We need the roller for the robot's tail, which props the machine from behind at the foot of stairs. One roller sits at each end of a fixed cross axle. It turns on a stainless shoulder screw: shoulder 8 mm in diameter and 16 mm long, measured from the axle's end face, then a head 13 mm in diameter and 5 mm high. The axle's centre is 30 mm above the floor when the tail is down, and on flat ground the roller must not drag. On a crooked step one roller may take the whole tail load of 330 N, turning slowly. It meets rain, grit and concrete edges, and nobody will grease it. 120 a year.

The roller has to run dry on a stainless screw, so I turn it from acetal rod and need no bush or bearing. The bore is reamed to 8.1 mm, which leaves a little over 0.1 mm of play for grit and swelling. At 330 N the pressure is 330 / (8.1 x 14.8) = 2.8 MPa, which acetal takes easily at this speed.

A diameter of 52 mm leaves 4 mm under the roller on flat ground. The tread is 19 mm wide, with 3 mm chamfers so that it rides over step edges without chipping.

The hub is shorter than the tread: 15.8 mm on a 16 mm shoulder, so the screw can be tightened fully and the roller still turns with 0.2 mm of end play. The recess this leaves in the outer face takes in most of the screw's head.

The model, in OpenSCAD:

```openscad
// Tail roller.

$fn = 96;

TAIL_ROLLER_D = 52;
width = 19;
chamfer = 3;

bore_d = 8.1;
bore_chamfer = 0.5;

recess_floor = 15.8;
recess_floor_d = 30;
recess_mouth_d = 32;

module roller_profile() {
    r = TAIL_ROLLER_D / 2;
    bore_r = bore_d / 2;
    polygon([
        [bore_r, bore_chamfer],
        [bore_r + bore_chamfer, 0],
        [r - chamfer, 0],
        [r, chamfer],
        [r, width - chamfer],
        [r - chamfer, width],
        [recess_mouth_d / 2, width],
        [recess_floor_d / 2, recess_floor],
        [bore_r + bore_chamfer, recess_floor],
        [bore_r, recess_floor - bore_chamfer]
    ]);
}

rotate_extrude() roller_profile();
```
